The deck is the base of a small tracked vehicle; everything else is fixed to it. Sizes in mm: x from the middle, y rearward from the front axle, z above the floor.

- Gearbox below: top face at z 30.5, within x ±24.5 (lugs to ±28, output bosses at z 19 to ±31.3), y -19 to 60. Two 3 x 8 tapping screws rise through its 1.8 thick lugs at x ±25.1, y 6.4.
- Side frames: column tops at z 24.2, x ±45.3, y 25 and 55, for 3 x 8 screws from above.
- Main tracks loop round those joints: inner edges at x ±34, free height inside z 5 to 33.
- Rear axle: 3 diameter, at y 79, z 19. Wheel hubs start at x ±28.7.
- Tail stay: top face z 27.2, two screws from below at x ±15.2, y 83.3, in sockets 6.1 across down to z 26.3. A flat lead over its middle, 5.4 wide, is squeezed to 0.9.
- Knocks of 20 N, dry indoor use.
- 30,000 a year.

One ABS injection moulding does all of this if it opens without slides. It is a tray 57 mm wide, 59 mm at the nose, and 105.5 mm long, with a 1.8 mm top and deep side walls, 1.6 mm thick, that start behind the gearbox lugs.

The axle hole would normally need a side core. Here each side has a cradle open to the top and, next to it, a saddle open to the bottom. Together they close round the 3 mm axle, and both draw straight.

Outriggers pass inside the track loops as channels: a 1.6 mm floor at z 24.2 with a 1.3 mm rib along each edge. Their tops slope down outward to stay under the track.

The gearbox screws need more depth than the top gives, so blocks rise to z 36.7. That leaves 6.2 mm of thread, exactly what an 8 mm screw has left beyond the lug. A cross rib ties the blocks together. The tail wall bears on the stay, with a notch 0.9 mm high for the lead.

CAD program (CadQuery, mm):

```python
"""Deck."""

import math
import cadquery as cq

DRAFT, ROUND_DRAFT = 0.6, 1
LEAN, ROUND_LEAN = math.tan(math.radians(DRAFT)), math.tan(math.radians(ROUND_DRAFT))
AXLE_Z = 19
WHEELBASE = 79
SIDES = (1, -1)
PILOT_D = 2.5
CLEAR_D = 3.2
SHORT_SCREW = 8
SHAFT_D = 3
POST_D = 6
DECK_TOP, DECK_T, WALL_T = 32.3, 1.8, 1.6
DECK_UNDER = DECK_TOP - DECK_T
NOSE_Y, NOSE_BACK, TAIL_Y = -16, -2, 89.5
NOSE_X, DECK_X = 29.5, 28.5
SKIRT_Z, SHELF_Z, WALL_Z = 28, 24.2, 20
WALL_FROM, WALL_RUN = 11.5, 7.5
BLOCK_TOP, BLOCK_Y, BLOCK_R = 36.7, 6.4, 3.2
BLOCK_X = (5.2, 15.1, 25.1)
BULKHEAD_Y, GUSSET_Y, RIB_T = 9.8, -4, 1.3
LUG_X, LUG_Y, LUG_D, LUG_H = 21.6, (25, 56), 5.4, 2.9
SLOT_X, SLOT_Y, SLOT_SIZE = 11.8, 40.7, (3.2, 8.6)
WINDOW_Y, WINDOW_X, WELL_X, LEDGE_Z = (57.5, 67, 76.5), 13.2, 11.7, 27.3
LEDGE_W, WELL_FLOOR = 3.5, 22.6
OUTRIGGER_Y, OUTRIGGER_W, OUTRIGGER_X, FRAME_SCREW_X = (25, 55), 8.8, 48.7, 45.3
NOTCH_X, NOTCH_W = 23, 7.5
STAY_SCREW = (15.2, 83.3)
STAY_UNDER, STAY_TOP = DECK_TOP - SHORT_SCREW, 27.2
STAY_SEAT = STAY_UNDER + 2
LEAD_W, LEAD_GAP = 5.4, 0.9


def level(z):
    return cq.Plane((0, 0, z), (1, 0, 0), (0, 0, 1))


def upright(y):
    """The x-z plane at y; its normal points to -y."""
    return cq.Plane((0, y, 0), (1, 0, 0), (0, -1, 0))


def lengthwise(x, y=0):
    """The y-z plane at x; its normal points to +x."""
    return cq.Plane((x, y, 0), (0, 1, 0), (1, 0, 0))


def mirrored(half):
    """A whole outline from its +x half."""
    return [*half, *((-x, *rest) for x, *rest in reversed(half))]


def corners(x0, x1, y0, y1):
    return [(x0, y0), (x1, y0), (x1, y1), (x0, y1)]


def outline(points):
    """A polygon; a third number at a corner rounds it."""
    face = cq.Face.makeFromWires(cq.Wire.makePolygon([cq.Vector(p[0], p[1], 0) for p in points], close=True))
    for x, y, radius in (p for p in points if len(p) == 3):
        corner = cq.selectors.NearestToPointSelector((x, y, 0)).filter(face.Vertices())
        face = face.fillet2D(radius, corner)
    return face


def prism(plane, points, height, draft=0):
    """Extrudes an outline from a plane; with draft it narrows away from that plane."""
    face = outline(points)
    if draft:
        near = face.outerWire()
        far = near.offset2D(-abs(height) * math.tan(math.radians(draft)), "intersection")[0]
        body = cq.Solid.makeLoft([near, far.moved(cq.Location((0, 0, height)))], True)
    else:
        body = cq.Solid.extrudeLinear(face, cq.Vector(0, 0, height))
    return cq.Workplane(obj=body.moved(cq.Location(plane)))


def ramp(plane, base, height, top):
    """A ruled body from one outline on a plane to another at a height over it."""
    return (
        cq.Workplane(plane)
        .polyline(base).close()
        .workplane(offset=height)
        .polyline(top).close()
        .loft(ruled=True)
    )


def rib(plane, x0, x1, y0, y1, height):
    """A drafted block that stands on a plane, or hangs from it."""
    (x0, x1), (y0, y1), lean = sorted((x0, x1)), sorted((y0, y1)), abs(height) * LEAN
    return ramp(plane, corners(x0, x1, y0, y1), height, corners(x0 + lean, x1 - lean, y0 + lean, y1 - lean))


def turned(profile, plane, at):
    """Revolves an (r, z) profile about the normal of a plane."""
    section = cq.Plane(plane.toWorldCoords(at), plane.xDir, plane.yDir * -1)
    return cq.Workplane(section).polyline(profile).close().revolve(360, (0, 0), (0, 1))


def boss(plane, at, d, height):
    """A drafted round boss, d across at the plane."""
    return turned([(0, 0), (d / 2, 0), (d / 2 - abs(height) * ROUND_LEAN, height), (0, height)], plane, at)


def bore(plane, at, d, depth, lead_in=0):
    """A hole from a plane, with a chamfer at its mouth; a deep one narrows, so that its core pin draws."""
    mouth = [(d / 2 + lead_in, 0), (d / 2, math.copysign(lead_in, depth))] if lead_in else [(d / 2, 0)]
    end = d / 2 - (0 if abs(depth) <= 3 else abs(depth) * LEAN * 1.15)
    return turned([(0, 0), *mouth, (end, depth), (0, depth)], plane, at)


def deck_lower_edge():
    """The (y, z) line of the deck's sides, from the nose to where the deep walls begin."""
    return [(NOSE_Y - 40, SKIRT_Z), (NOSE_BACK - 1.5, SKIRT_Z), (NOSE_BACK, DECK_UNDER), (WALL_FROM, DECK_UNDER), (WALL_FROM + WALL_RUN, WALL_Z)]


def axle_notch():
    """The room over the rear axle's left cradle, open to the top."""
    r, half = (SHAFT_D + 0.1) / 2, NOTCH_W / 2
    side = [(r, AXLE_Z - r, r - 0.01), (r + 0.02, AXLE_Z + 0.5), (half - 0.15, AXLE_Z + 4), (half, DECK_TOP + 1)]
    return prism(lengthwise(NOTCH_X - 1, WHEELBASE), mirrored(side), 10).intersect(
        rib(level(DECK_TOP + 1), NOTCH_X - 0.2, NOTCH_X + 8, WHEELBASE - 8, WHEELBASE + 8, -18)
    )


def deck_window():
    """The stepped opening in the rear of the deck."""
    front, step, rear = WINDOW_Y
    return (
        rib(level(DECK_TOP), -WINDOW_X, WINDOW_X, front, step, WELL_FLOOR - DECK_TOP)
        .union(rib(level(DECK_TOP), -WELL_X, WELL_X, front + 1, rear, LEDGE_Z - DECK_TOP))
        .union(rib(level(LEDGE_Z), LEDGE_W - WELL_X, WELL_X - LEDGE_W, front + 1, rear - 1.2, WELL_FLOOR - LEDGE_Z))
    )


inner, hanger, keel = DECK_X - WALL_T, NOTCH_W / 2 + WALL_T, AXLE_Z - 3.3

# Tray, drafted both ways from the level of the outriggers
tray = mirrored([(NOSE_X, NOSE_Y), (NOSE_X, NOSE_BACK), (DECK_X, NOSE_BACK), (DECK_X, TAIL_Y)])
deck = prism(level(SHELF_Z), tray, DECK_TOP - SHELF_Z, DRAFT).faces(">Z").edges("<Y").fillet(1.5)
deck = deck.union(rib(level(SHELF_Z), -DECK_X, DECK_X, WALL_FROM, TAIL_Y, keel - 1 - SHELF_Z))
room = [(NOSE_X - WALL_T, NOSE_Y - 2), (NOSE_X - WALL_T, NOSE_BACK + 1), (inner, NOSE_BACK + 1), (inner, WHEELBASE - hanger), (NOTCH_X - WALL_T, WHEELBASE - hanger),
        (NOTCH_X - WALL_T, WHEELBASE + hanger), (inner, WHEELBASE + hanger), (inner, TAIL_Y - WALL_T)]
deck = deck.cut(prism(level(keel - 1), mirrored(room), DECK_UNDER - keel + 1, DRAFT))
bulge = [(WHEELBASE - hanger - 1, WALL_Z), (WHEELBASE - 2, keel, 2), (WHEELBASE + 2, keel, 2), (WHEELBASE + hanger + 1, WALL_Z)]
below = [*deck_lower_edge(), *bulge, (TAIL_Y + 1, WALL_Z), (TAIL_Y + 1, 0), (NOSE_Y - 40, 0)]
deck = deck.cut(prism(lengthwise(-40), below, 80))

# The tail wall bears on the stay, and squeezes the lead onto it in a notch
deck = deck.cut(rib(level(WALL_Z - 1), 1.5 - inner, inner - 1.5, TAIL_Y - 2 * WALL_T, TAIL_Y + 1, STAY_TOP - WALL_Z + 1))
deck = deck.cut(prism(level(STAY_TOP), corners(-LEAD_W / 2, LEAD_W / 2, TAIL_Y - 2 * WALL_T, TAIL_Y + 1), LEAD_GAP))

# Window with its well
(_, step, rear), under_ledge, half = WINDOW_Y, LEDGE_Z - WALL_T, WELL_X - LEDGE_W + RIB_T
deck = (
    deck.union(rib(level(DECK_UNDER), -WELL_X - RIB_T, WELL_X + RIB_T, step - 0.5, rear + 1.5, under_ledge - DECK_UNDER))
    .union(rib(level(under_ledge), -half, half, step - 0.4, rear + 0.2, WELL_FLOOR - under_ledge))
    .cut(rib(level(WELL_FLOOR), -3, 3, rear - 2, rear + 1, 2.6))  # way for the lead
    .cut(deck_window())
)
rise = BLOCK_TOP - DECK_TOP
deck = deck.union(rib(level(DECK_TOP), 0.3 - DECK_X, DECK_X - 0.3, BULKHEAD_Y, BULKHEAD_Y + RIB_T, rise))

for s in SIDES:
    # Ribbed block that takes the gearbox screws
    x0, x1, front = BLOCK_X[0] - BLOCK_R, BLOCK_X[2] + BLOCK_R - 0.3, BLOCK_Y - BLOCK_R
    block = [(s * x0, front, BLOCK_R - 0.3), (s * x1, front, BLOCK_R - 0.3), (s * x1, BULKHEAD_Y + 0.5), (s * x0, BULKHEAD_Y + 0.5)]
    deck = deck.union(prism(level(DECK_TOP), block, rise, DRAFT))
    for a, b in ((BLOCK_X[0] + 2.9, BLOCK_X[1] - RIB_T / 2), (BLOCK_X[1] + RIB_T / 2, BLOCK_X[2] - 2.9)):
        for y0, y1 in ((front + 1.15, BULKHEAD_Y - 2.3), (BULKHEAD_Y - 1.15, BULKHEAD_Y + 0.1)):
            deck = deck.cut(rib(level(BLOCK_TOP), s * a, s * b, y0, y1, -rise))
    for x in BLOCK_X:
        deck = deck.union(
            ramp(level(DECK_TOP), corners(s * x - 0.7, s * x + 0.7, GUSSET_Y, front + 0.8), rise, corners(s * x - 0.6, s * x + 0.6, front + 0.2, front + 0.8))
        )
    for x in BLOCK_X[::2]:
        deck = deck.cut(bore(level(BLOCK_TOP), (s * x, BLOCK_Y), PILOT_D, DECK_UNDER - BLOCK_TOP, 0.4))

    # Lugs and slots on the top
    for y in LUG_Y:
        x = s * LUG_X
        deck = (
            deck.union(boss(level(DECK_TOP), (x, y), LUG_D, LUG_H))
            .union(ramp(level(DECK_TOP), corners(x - 1.3, x + 1.3, y + 1.4, y + 6), LUG_H + 0.4, corners(x - 1.2, x + 1.2, y + 1.6, y + 3)))
            .cut(bore(level(DECK_TOP + LUG_H), (x, y), 2, -LUG_H))
        )
    deck = deck.cut(cq.Workplane("XY", origin=(s * SLOT_X, SLOT_Y, DECK_TOP)).box(*SLOT_SIZE, 3 * DECK_T))

    # Outriggers for the side frame
    for y in OUTRIGGER_Y:
        half = OUTRIGGER_W / 2
        deck = deck.union(rib(level(SHELF_Z), s * (DECK_X - 1), s * OUTRIGGER_X, y - half, y + half, WALL_T))
        for e in SIDES:
            deck = deck.union(rib(level(SHELF_Z), s * (DECK_X - 1), s * OUTRIGGER_X, y + e * half, y + e * (half - RIB_T), DECK_TOP - SHELF_Z))
        deck = deck.cut(bore(level(SHELF_Z), (s * FRAME_SCREW_X, y), CLEAR_D, WALL_T))
    slope = [(s * (DECK_X + 3), DECK_TOP), (s * (OUTRIGGER_X + 1), SKIRT_Z), (s * (OUTRIGGER_X + 1), DECK_TOP)]
    deck = deck.cut(prism(upright(0), slope, -TAIL_Y))

    # Rear axle: a cradle under the notch, and beside it a saddle that holds the axle down
    deck = deck.cut(axle_notch() if s > 0 else axle_notch().mirror("YZ"))
    r = (SHAFT_D + 0.1) / 2
    saddle = mirrored([(r + 0.1, keel - 1), (r, AXLE_Z + r, r - 0.01)])
    deck = deck.cut(prism(lengthwise(s * NOTCH_X, WHEELBASE), saddle, -s * 2 * WALL_T))

    # Boss for the stay, tied to the tail wall
    at = (s * STAY_SCREW[0], STAY_SCREW[1])
    deck = (
        deck.union(boss(level(DECK_UNDER), at, POST_D, STAY_SEAT - DECK_UNDER))
        .union(rib(level(DECK_UNDER), at[0] - RIB_T / 2, at[0] + RIB_T / 2, at[1] + 2, TAIL_Y - WALL_T / 2, STAY_TOP - DECK_UNDER))
        .cut(bore(level(STAY_SEAT), at, PILOT_D, DECK_TOP - STAY_SEAT, 0.3))
        .cut(bore(level(DECK_TOP), at, PILOT_D, -0.6, 0.4))
    )

result = deck
```
